- Outer left wall of a floor robot's belt unit; 300 a year, in wet sand and cement.
- Datum: drive-roller axis on the inner face, 32 mm above the floor; (y forward, z up), mm.
- Drive bearing 28 × 8 at (0, 0); its 12 mm shaft passes out.
- Three 12 mm axle ends at y 97, 194, 291, clamped by M6 rods. Idler end, 10 mm, at y 388, jacked forward by an M5 screw through it.
- Belt's outside: 32 mm radius round the idler.
- Worm motor inside: shaft at (74.7, 59); M4 at −12 and +32 along, ±15 up from it; 3 mm chain adjustment.
- 20 mm tie bars, M6, at (−5, 70), (415, 70).
- Rear cross plate at y −72: M5 at z −3, 28.
- Chain cover outside: M4 at (−45, 28), (127, 28).
- A 10 mm body wall lands at y 443 to 453, z 76, with 370 N, then slides back 15 mm.
- The body's rear ledge rests on the top edge, z 80, from the rear end to y −41.

The neighbours all meet one flat wall, so it is a 10 mm 6061 plate, laser-cut, with its seats milled from the inner face. Ten millimetres takes the bearing and leaves 2.5 mm beside the M5 threads in the rear edge.

The bearing seat is 28.015 mm wide and 8.2 mm deep: the standing ring can slide and has 0.2 mm behind it. Recesses 3 mm deep locate the fixed axles. The idler's slot is open at the front, and its closed end takes the jack screw's push. Slotted holes let the motor slide 3 mm along y, but the chain climbs at 38°, so its centre distance changes by only 2.35 mm: the 3 mm adjustment is missed. All five slots, the shaft's too, must be lengthened to let it slide 3.9 mm, which gives 3.9 × cos 38.3° = 3.06 mm.

The lower half of the nose stays inside the belt's curve, and the lower edge runs 8 mm above the floor.

A horn at the front catches the body wall. It is 16 mm high; 370 N at 23 mm from its root gives 20 MPa. A 4 mm lip at its tip stops the wall from sliding off forwards.

The part in build123d (millimetres):

```python
"""Left track plate.

x runs across from the machine's middle, y forward from its rear skin, z up from the floor: the brief's datum lies at (-204, 65, 32).
"""

import math
from functools import cache
from build123d import *

PITCH = {3: 0.5, 4: 0.7, 5: 0.8, 6: 1, 8: 1.25, 16: 1.5}
CLEAR = {3: 3.4, 4: 4.5, 5: 5.5, 6: 6.6, 8: 9}
WAYS = {"+X": (1, 0, 0), "-X": (-1, 0, 0), "+Y": (0, 1, 0), "-Y": (0, -1, 0), "+Z": (0, 0, 1), "-Z": (0, 0, -1)}
PLATE = 10  # frame plates
BAR = 20  # square bars
LEAD_IN = 0.5
SLIDING_FIT, END_PLAY = 0.015, 0.2  # a standing outer ring slides in its seat, ISO fit H7, and has so much room behind it


def seats(way, level, points):
    """Places on a face square to an axis, their z pointing out of the work; points give the other two coordinates."""
    k = "XYZ".index(way[1])
    return [Plane((*p[:k], level, *p[k:]), x_dir=(0, 1, 0) if k == 0 else (1, 0, 0), z_dir=WAYS[way]).location for p in points]


def grid(xs, ys):
    return [(x, y) for x in xs for y in ys]


def flanks(x, points):
    """The same places on the right and on the left flank."""
    return seats("+X", x, points) + seats("-X", -x, points)


def below(places, depth):
    return [place * Pos(0, 0, -depth) for place in places]


BELT_T = 2
ROLLER_D = 60
ROLLER_Z = BELT_T + ROLLER_D / 2
DRIVE_Y, ROLLER_PITCH = 65, 97
SUPPORT_YS = [DRIVE_Y + k * ROLLER_PITCH for k in (1, 2, 3)]
IDLER_Y = DRIVE_Y + 4 * ROLLER_PITCH
TRACK_X = 204
TRACK_OUT = TRACK_X + PLATE
MODULE_LOW, MODULE_TOP, MODULE_FRONT = 8, 112, 490
NOSE = [(IDLER_Y + 12, MODULE_LOW), (IDLER_Y + 28, 24), (IDLER_Y + 28, 45), (MODULE_FRONT, 70)]  # up to the third corner the front end lies inside the belt's curve
HORN_END = 526
HORN_TOP = MODULE_TOP - 4
HORN_STOP = 5
B6001 = (12, 28, 8, 17.1)
AXLE_RECESS = 3
IDLER_END = 10
JACK_REACH = 25
CHAIN_CENTRES = 95.16
TRAVEL_Z = 91
CHAIN_SLOPE = math.asin((TRAVEL_Z - ROLLER_Z) / CHAIN_CENTRES)
TRAVEL_Y = DRIVE_Y + CHAIN_CENTRES * math.cos(CHAIN_SLOPE)
WORM_HOLES, CHAIN_ADJUST = grid((-12, 32), (-15, 15)), 3
GUARD_Y = 106
GUARD_HALF = 77
GUARD_FOOT = 16
GUARD_T = 1.5
TIE_YS, TIE_Z = (60, MODULE_FRONT - BAR / 2), MODULE_TOP - BAR / 2
MEMBER_Y = -12
MEMBER_T = 5
MEMBER_ZS = (29, 60)
TIE_RODS = [(y, ROLLER_Z) for y in SUPPORT_YS]
TIE_SCREWS = flanks(TRACK_OUT, [(y, TIE_Z) for y in TIE_YS])
GUARD_HOLES = grid((-GUARD_HALF - GUARD_FOOT / 2 - 1, GUARD_HALF + GUARD_FOOT / 2 + 1), [60])
GUARD_SCREWS = flanks(TRACK_OUT + GUARD_T, [(GUARD_Y + y, z) for y, z in GUARD_HOLES])
MEMBER_SCREWS = seats("-Y", MEMBER_Y, grid([TRACK_X + PLATE / 2], MEMBER_ZS))


def window(xs, ys, radius):
    with Locations((sum(xs) / 2, sum(ys) / 2)):
        RectangleRounded(abs(xs[1] - xs[0]), abs(ys[1] - ys[0]), radius, mode=Mode.SUBTRACT)


def half_section(points):
    """Half the section of a round piece, as (diameter, z) corners."""
    with BuildSketch(Plane.XZ) as section:
        Polygon(*[(d / 2, z) for d, z in points], align=None)
    return section.sketch


def bore(places, d, depth, lead_in=0):
    """Plain holes; a lead-in breaks the mouth."""
    mouth = [(d + 2 * lead_in, 0), (d, -lead_in)] if lead_in else [(d, 0)]
    with Locations(*places):
        add(Solid.revolve(half_section([(0, 0), *mouth, (d, -depth), (0, -depth)]).face(), 360, Axis.Z), mode=Mode.SUBTRACT)


def tapped(places, m, depth):
    """Blind threads: the tap drill goes two pitches deeper and ends in its point."""
    core, floor = m - PITCH[m], depth + 2 * PITCH[m]
    with Locations(*places):
        add(Solid.revolve(half_section([(0, 0), (m, 0), (m, -depth), (core, -depth), (core, -floor), (0, -floor - 0.3 * core)]).face(), 360, Axis.Z), mode=Mode.SUBTRACT)


def jack_slot():
    """The open slot in which an idler axle is jacked forward."""
    window((IDLER_Y - JACK_REACH, MODULE_FRONT + 10), (ROLLER_Z - IDLER_END / 2 - 0.15, ROLLER_Z + IDLER_END / 2 + 0.15), 2)


def roller_seats(way, x):
    """On a face that a track runs against: the drive bearing's seat and the recesses that locate the axles."""
    bore(seats(way, x, [(DRIVE_Y, ROLLER_Z)]), B6001[1] + SLIDING_FIT, B6001[2] + END_PLAY, LEAD_IN)
    bore(seats(way, x, [(DRIVE_Y, ROLLER_Z)]), 22, PLATE)
    bore(seats(way, x, TIE_RODS), B6001[0], AXLE_RECESS, LEAD_IN)
    bore(seats(way, x, TIE_RODS), CLEAR[6], PLATE)


@cache
def make_right_track_plate():
    rear, stop = MEMBER_Y + MEMBER_T, HORN_END - HORN_STOP
    horn = [(MODULE_FRONT, MODULE_TOP - BAR), (HORN_END, MODULE_TOP - BAR), (HORN_END, MODULE_TOP), (stop, MODULE_TOP), (stop, HORN_TOP), (MODULE_FRONT, HORN_TOP), (MODULE_FRONT, MODULE_TOP)]
    with BuildPart() as plate:
        with BuildSketch(Plane.YZ.offset(TRACK_X)) as outline:
            Polygon((rear, MODULE_LOW), *NOSE, *horn, (460, MODULE_TOP), (410, 62), (260, 62), (210, MODULE_TOP), (rear, MODULE_TOP), align=None)
            fillet([v for v in outline.vertices() if 200 < v.X < NOSE[0][0]], 20)
            jack_slot()
        extrude(amount=PLATE)
        roller_seats("-X", TRACK_X)
        with BuildSketch(Plane.YZ.offset(TRACK_X)):  # the motor slides to tension its chain
            with Locations((TRAVEL_Y, TRAVEL_Z)):
                SlotCenterToCenter(CHAIN_ADJUST, 14)
                with Locations(*WORM_HOLES):
                    SlotCenterToCenter(CHAIN_ADJUST, CLEAR[4])
        extrude(amount=PLATE, mode=Mode.SUBTRACT)
        bore(TIE_SCREWS[:2], CLEAR[6], PLATE)
        bore(below(GUARD_SCREWS[:2], GUARD_T), 4, PLATE)
        tapped(below(MEMBER_SCREWS, MEMBER_T), 5, 14)
    return plate.part


with BuildPart() as plate:
    add(mirror(make_right_track_plate(), Plane.YZ, mode=Mode.PRIVATE))

result = plate.part
```
